A thigh cuff closes with an adjustable strap, whose loose tail folds back over the cuff's rear end. This part keeps the tail from flapping or catching on shelves.

- It goes round the cuff's tapering end and is sewn to the cuff's edge binding. Over the 20 mm of cuff length available, the upper edge rises from 38 to 58 mm above the cuff's lowest point; the lower edge stays about 1 mm above that point.
- The cuff is 3 mm thick, with 0.5 mm of binding on each face.
- The strap is 25 mm wide and 1 mm thick. Its sewn root and its tail lie on each other on the outer face, centred 21 mm up.
- The tail has to slide when the cuff is adjusted. A sewn tab on its end, 18 mm long, 26 mm wide and 1.5 mm thick, has to pass too when the strap is let out far.
- No support load passes through it. It sits against the thigh and gets sweaty.
- One per cuff, two cuffs per product: 6,000 a year.

Holding down a loose tail takes almost no force, but anything hard here would press on the thigh. A flat ring of 1 mm webbing is soft enough and can be sewn straight to the binding.

The stack sets its depth: 3 mm of cuff, two layers of binding at 0.5 mm and two plies of strap at 1 mm make 6 mm, which is the ring's inside gap. That gives no grip, though, as soft webbing goes by its girth: the ring measures about 135 mm round its inside, and cuff and strap about 122 mm at its taller edge. So the tail slides freely, and is only kept from flapping. The tab on its end adds about 1 mm to the 122 mm, and passes.

The inside length is 62 mm. The cuff's end is 57 mm high at the taller edge of the ring, which leaves 5 mm for drawing it on. The webbing is 20 mm wide, the whole length available, so the ring doesn't tip on the tapered edge.

At the ring's other edge the cuff is only 36 mm high. A plain ring would have 26 mm of its length empty there, most of it an open corner above the cuff, which could itself catch on a shelf. So that corner is laid flat: with the ring on the cuff, it is folded outward over the cuff's sloping edge onto the ring's outer face, and stitched down through the cuff, 2 mm inside its free edges. As the cuff's edge slopes at 45 degrees, the folded corner reaches down to 38 mm above the cuff's lowest point, and its lowest stitches to 40 mm. They clear the tab, whose upper edge lies at 34 mm, by 6 mm, and leave about 8 mm of spare girth for it to pass. Both cuffs take the same ring; only the fold is mirrored.

Each piece is cut with a heated rule, so its ends don't fray, and closed with a 10 mm lap. The lap lies on the thigh side, where a melted end would scratch, so a close zigzag seam covers its outer end.

The part in build123d (millimetres):

```python
"""Cuff keeper as it lies on the right cuff, drawn round the middle of the plain ring, which lies 28 mm above the cuff's lowest point.
x runs down the cuff, y along it to its end, and z away from the thigh; the lap is on the thigh side. The left one is mirrored in y."""

import math
from collections import namedtuple
from build123d import *

RIGHT = 1
WEB_T = 1
NARROW = 20
TIGHT = 1.5
PLY = WEB_T + 0.02
TAPE_T = 0.5
CUFF_T = 3
SLOPE_X = -21  # the ring's upper end at the middle of the webbing, just clear of the cuff's edge, which slopes at 45 degrees
SLANT = (1 + math.sqrt(2)) / 2  # along its slanting folds the webbing's edges lie 1.41 times as far apart: track() gives 1.17 of that, and this the rest


def curve(points):
    """A line through two points, an arc through three, a spline through more."""
    if len(points) > 3:
        return Edge.make_spline(points, parameters=list(range(len(points))))
    return Edge.make_three_point_arc(*points) if len(points) == 3 else Edge.make_line(*points)


def closed(faces):
    """The solid that faces shut in."""
    solid = Solid(Shell(faces))
    return solid if solid.volume > 0 else Solid(Shell([-face for face in faces]))


def handed(point, side):
    x, y, z = Vector(point)
    return Vector(side * x, y, z)


Course = namedtuple("Course", "points runs faces folds side")
Fold = namedtuple("Fold", "axis ahead onward way angle radius reach")


def course(rows, half, side=RIGHT, flat=1.6, ends=8):
    """A strap's way: straight runs between rows (point, largest radius, facing of the next run), joined by folds as round as there is room for.
    A run without a facing lies as a straight strap falls. half: half the width; flat, ends: the least straight between two folds, and at each end."""
    rows = [(*r, None, None)[:3] for r in rows]
    points = [handed(r[0], side) for r in rows]
    runs = [(b - a).normalized() for a, b in zip(points, points[1:])]
    square = lambda k: (handed(rows[k][2], side) - runs[k] * handed(rows[k][2], side).dot(runs[k])).normalized()
    is_tight = lambda k: (rows[k][1] or 9) < 5

    def fall(face, span, twists):
        for k, twist in zip(span, twists):
            change = (runs[k] - runs[k - 1]).normalized()
            face = change * (2 * face.dot(change)) - face
            yield (face := face * math.cos(twist) + runs[k].cross(face) * math.sin(twist))

    faces, last = [square(0)], len(runs) - 1
    for key in sorted(({k for k in range(1, last + 1) if rows[k][2] is not None} | {last}) - {0}):
        span = range(len(faces), key + 1)
        twists = [0] * len(span)
        if rows[key][2] is not None:
            fallen = list(fall(faces[-1], span, twists))[-1]
            twist = math.atan(fallen.cross(square(key)).dot(runs[key]) / fallen.dot(square(key)))
            shares = [(runs[k] - runs[k - 1]).length * (1e-6 if is_tight(k) else 1) for k in span]
            twists = [twist * share / sum(shares) * (-1) ** (key - k) for k, share in zip(span, shares)]
        faces += list(fall(faces[-1], span, twists))
    folds = []
    for k in range(1, last + 1):
        axis = faces[k - 1].cross(faces[k]).normalized()
        axis *= math.copysign(1, axis.dot(faces[k].cross(runs[k])))
        ahead, onward = axis.cross(faces[k - 1]), axis.cross(faces[k])
        folds.append(Fold(axis, ahead, onward, math.copysign(1, onward.dot(faces[k - 1])), math.radians(ahead.get_angle(onward)), 0, 0))
    edges = [track(Course(points, runs, faces, folds, side), k * half) for k in (-1, 1)]
    taken = [ends, *(rows[k][1] * math.tan(f.angle / 2) / f.ahead.dot(runs[k - 1]) if is_tight(k) else None for k, f in enumerate(folds, 1)), ends]
    for k, fold in enumerate(folds, 1):
        room = min(((e[j + 1] - e[j]).dot(runs[j]) - flat - (taken[other] or 0)) / (1 + (taken[other] is None)) * way.dot(runs[j])
                   for e in edges for j, other, way in ((k - 1, k - 1, fold.ahead), (k, k + 1, fold.onward)))
        radius = rows[k][1] if is_tight(k) else min(rows[k][1] or 300, room / math.tan(fold.angle / 2))
        folds[k - 1] = fold._replace(radius=radius, reach=radius * math.tan(fold.angle / 2))
    return Course(points, runs, faces, folds, side)


def track(way, across):
    """The corners of a line that lies so far beside the middle of a course: one size, or one for each row."""
    across = across if isinstance(across, list) else [across] * len(way.points)
    sides = [face.cross(run) for face, run in zip(way.faces, way.runs)]
    steps = [sides[0], *(f.axis * (2 / f.axis.dot(a + b)) for f, a, b in zip(way.folds, sides, sides[1:])), sides[-1]]
    return [p + step * (w * way.side) for p, step, w in zip(way.points, steps, across)]


def seam(way, across, lift, trim=(0, 0)):
    """That line, lifted off the course and cut short by trim at its ends: the points of each run and each fold in turn."""
    corners = track(way, across)
    cut = lambda k, j, run, by: corners[k] + (corners[j] - corners[k]) * (by / abs((corners[j] - corners[k]).dot(run)))
    spans, start = [], cut(0, 1, way.runs[0], trim[0]) + way.faces[0] * lift
    for k, f in enumerate(way.folds, 1):
        before, after = corners[k] - corners[k - 1], corners[k + 1] - corners[k]
        m0, m1 = before.dot(f.axis) / before.dot(f.ahead), after.dot(f.axis) / after.dot(f.onward)
        centre, length, arc = corners[k] - f.ahead * f.reach + way.faces[k - 1] * (f.way * f.radius), f.radius * f.angle, []
        for t in (i / 8 for i in range(9)):
            along = (1 - t) ** 2 * m0 * (t * length - (1 + 2 * t) * f.reach) + t * t * m1 * ((3 - 2 * t) * f.reach + (t - 1) * length)
            face = way.faces[k - 1] * math.cos(t * f.angle) - f.ahead * (f.way * math.sin(t * f.angle))
            arc.append(centre + f.axis * along + face * (lift - f.way * f.radius))
        spans += [[start, arc[0]], arc]
        start = arc[-1]
    return [*spans, [start, cut(-1, -2, way.runs[-1], trim[1]) + way.faces[-1] * lift]]


def layer(way, edges, low, high, trim=(0, 0), corner=0):
    """One thickness of cloth or foam along a course, between two edges, its ends rounded by corner."""
    lines = [seam(way, across, lift, trim) for across, lift in ((edges[0], low), (edges[1], low), (edges[1], high), (edges[0], high))]
    skin = [Face(Wire.make_polygon([line[end][end] for line in lines])) for end in (0, -1)]
    for one, other in zip(lines, lines[1:] + lines[:1]):
        skin += [Face(Wire.make_polygon([*a, *b[::-1]])) if len(a) == 2 else Face.make_surface_from_curves(curve(a), curve(b)) for a, b in zip(one, other)]
    solid = closed(skin)
    tips = [(lines[i][end][end] + lines[3 - i][end][end]) / 2 for end in (0, -1) for i in (0, 1)]
    return solid.fillet(corner, [min(solid.edges(), key=lambda e: (e.center() - tip).length) for tip in tips]) if corner else solid


def cloth(way, edges, low, high, trim=(0, 0), corner=0):
    with BuildPart() as piece:
        add(layer(way, edges, low, high, trim, corner))
    return piece.part


def cuff_keeper_way():
    """A strap closed to a flat ring, 62 x 6 inside, whose ends lap; on the cuff, its upper end lies along the sloping edge."""
    x, z, lap = (62 + WEB_T) / 2, (CUFF_T + 3 * WEB_T + 2 * TAPE_T) / 2, 10
    spots = [(x, -z, (1, 0, 0)), (x, z, (0, 0, 1)), (SLOPE_X, z, (1, -1, 0)), (SLOPE_X, -z - PLY, (0, 0, 1))]
    return course([((-lap / 2, 0, -z), None, (0, 0, 1)), *(((u, 0, v), TIGHT, face) for u, v, face in spots), ((lap / 2, 0, -z - PLY),)], 1)


def folded_corner_way(z):
    """Down the ring's outer face, as far as the folded corner reaches."""
    return course([((-28, 0, z), None, (0, 0, 1)), ((-10, 0, z),)], 1)


way = cuff_keeper_way()
width = NARROW
thick = WEB_T

edges = [[k * width / 2 * spread for spread in (1, 1, 1, SLANT, SLANT, 1)] for k in (-1, 1)]
ring = cloth(way, edges, -thick / 2, thick / 2)

# the folded corner: two plies on the ring's outer face, drawn from the middle of the ply below
corner = cloth(folded_corner_way(way.points[2].Z), ([-9.8, -9.8], [-8.2, 9.8]), 0, 2.5 * thick)

result = ring + corner
```
